- Front ring of an underwater lamp. It holds the glass against the lamp's body and locates the lamp in a vehicle's nose.
- Datum: the lamp's axis and the nose's seating face, with depth measured backward.
- Nose: a 16.1 mm hole through a collar 1.2 mm deep.
- Glass: a disc 17 mm across, 1.5 mm thick.
- Lamp body: a male M18 x 0.75 thread with full form from 3.35 to 7.5 mm depth. Its front face, with an O-ring in a step round its edge, bears on the back of the glass at 2.1 mm depth.
- Room behind the nose: 24 mm across.
- Water at 0.15 MPa pushes the glass backward. The lamp makes 2 W of heat. Fresh and salt water.
- Clear opening for light: at least 12.5 mm.
- 40,000 a year.

The seal is between glass and body, and depth presses the two together. The bezel therefore only has to start the squeeze and keep the disc central.

It is turned from aluminium. A fine thread with 1 mm of metal outside it wants a cut part, and the metal passes the lamp's heat to the water. Glass seat and thread are cut in one chucking, so the disc is drawn down square. Anodising protects the surface from salt.

The body's face stops at 2.1 mm and the glass is 1.5 mm thick, which puts the shelf at 0.6 mm depth. The shelf covers 1.4 mm of the glass's edge and leaves 14.2 mm for the light. Ahead of the datum a spigot 15.9 mm across fills the nose's hole. Behind it the ring is 20 mm across and 8 mm long, which covers all of the body's thread, between five and six turns.

The model, in CadQuery:

```python
"""Lamp bezel."""

import cadquery as cq

LAMP_R = 8
LAMP_THREAD = 18
BEZEL_R = 10
BEZEL_L = 8
LAMP_GLASS_Z = 0.6

OUTSIDE = [(LAMP_R - 0.35, -1.2), (LAMP_R - 0.05, -0.9), (LAMP_R - 0.05, 0), (BEZEL_R, 0), (BEZEL_R, BEZEL_L - 0.3), (BEZEL_R - 0.3, BEZEL_L)]
BORE = [(7.1, -1.2), (7.1, LAMP_GLASS_Z), (8.6, LAMP_GLASS_Z), (8.6, 2.85), (LAMP_THREAD / 2, 2.85), (LAMP_THREAD / 2, BEZEL_L)]

# A profile of (r, z), revolved about z.
bezel = cq.Workplane("XZ").polyline(OUTSIDE + BORE[::-1]).close().revolve(360, (0, 0), (0, 1))

result = bezel
```
